Seal the joint between a moulded tub and its thin sheet-metal lid, on a robot that works in spray and full sun. 500 are needed a year.

- Datum: the tub's middle in plan; z = 0 is its rim.
- Rim: 430 mm in x by 440 mm in y outside, corners R16, wall 2.2 mm. The middle 110 mm of each end wall stands back 5 mm.
- The lid's flat underside is held 3.5 mm above the rim by round stops, 7.1 mm across, at six screws, x ±220, y 0 and ±218. Between them it must not bow.
- The rim has 18 notches, about 9 mm wide and 11 deep: in both side walls at x 0, ±55, ±110, ±165, and in the front wall at y ±82, ±160. They must be closed too.
- Outside the side walls there is 12 mm of room. From 5 mm below the rim, the lid's standoffs stand in it at x ±140.
- It must find its place on the rim by itself and survive repeated opening.

A thin lid on six screws can't press hard, so the seal is soft closed-cell foam. It is 5.5 mm thick and squeezed by 2 mm, at about 25 kPa. Even if its full 10 mm width pressed along all 1.74 m of rim, that would be 435 N, or 73 N a screw.

Flat die-cut foam would leave the notches open. This ring is moulded, with a tongue for each notch, 1.5 mm larger on every edge than the opening, so it presses on both flanks and the bottom.

The band reaches 5 mm to each side of the wall's outer face, which covers the 2.2 mm wall with room for error. A skirt 3 mm deep hangs outside and centres the ring on the rim without glue. The tongues stay the weakest place, since the lid's pull doesn't press them sideways.

The model, in CadQuery:

```python
"""Lid gasket. Lies on the tub's rim, which is at z = 21 here; a tongue is pressed into each notch. +x is the front."""

import cadquery as cq

PLATE_X = 215
TUB_Y = 220
TUB_TOP = 21
TUB_R = 16
TUB_BAY_W, TUB_BAY_DEPTH = 110, 5  # the middle of each end wall stands back
SIDE_NOTCHES, FRONT_NOTCHES, NOTCH_W, NOTCH_DEPTH = (0, 55, -55, 110, -110, 165, -165), (82, -82, 160, -160), 9, 11
GASKET_T, GASKET_SQUEEZE, GASKET_IN, GASKET_OUT, GASKET_SKIRT, TONGUE_PRESS = 5.5, 2, 5, 5, 3, 1.5  # soft closed-cell foam, 25 kPa as squeezed
GASKET_Z = TUB_TOP - GASKET_SQUEEZE  # the rim sinks into the gasket


def outline(corners):
    """A sketch through corners (x, y) or (x, y, radius)."""
    points = [c[:2] for c in corners]
    sketch = cq.Sketch().polygon(points + points[:1])
    for x, y, *radius in corners:
        if radius:
            sketch = sketch.reset().vertices(cq.selectors.NearestToPointSelector((x, y, 0))).fillet(radius[0])
    return sketch.reset()


def about_x(corners):
    return corners + [(x, -y, *r) for x, y, *r in reversed(corners)]


def about_y(corners):
    return corners + [(-x, y, *r) for x, y, *r in reversed(corners)]


def facing(at, out):
    """A plane whose z points out, which is level, and whose y points up."""
    return cq.Plane(origin=at, xDir=(-out[1], out[0], 0), normal=out)


def tub_rim(d=0.0):
    """Plan of the tub's rim, d inside its outer face."""
    x, bay = PLATE_X - d, TUB_BAY_W / 2 + 0.4 * d
    quarter = [(x - TUB_BAY_DEPTH, bay - TUB_BAY_DEPTH, 6 + d), (x, bay, 6 - d), (x, TUB_Y - d, TUB_R - d)]
    half = about_y(quarter)
    return outline(about_x(half))


def notch(more=0.0):
    half = NOTCH_W / 2 + more
    return outline(about_y([(half - 0.5, -NOTCH_DEPTH - more, half - 1), (half + 0.5, 0)]))


NOTCHES = [facing((x, s * TUB_Y, TUB_TOP), (0, s, 0)) for s in (-1, 1) for x in SIDE_NOTCHES] + [facing((PLATE_X, y, TUB_TOP), (1, 0, 0)) for y in FRONT_NOTCHES]

skirt_plane = cq.Workplane("XY", origin=(0, 0, GASKET_Z - GASKET_SKIRT))
rim_plane = cq.Workplane("XY", origin=(0, 0, GASKET_Z))

gasket = (
    skirt_plane.placeSketch(tub_rim(-GASKET_OUT)).extrude(GASKET_SKIRT + GASKET_T)
    .cut(skirt_plane.placeSketch(tub_rim()).extrude(GASKET_SKIRT, combine=False))
    .cut(rim_plane.placeSketch(tub_rim(GASKET_IN)).extrude(GASKET_T, combine=False))
)
for place in NOTCHES:
    gasket = gasket.union(cq.Workplane(place).placeSketch(notch(TONGUE_PRESS)).extrude(-GASKET_IN))

result = gasket
```
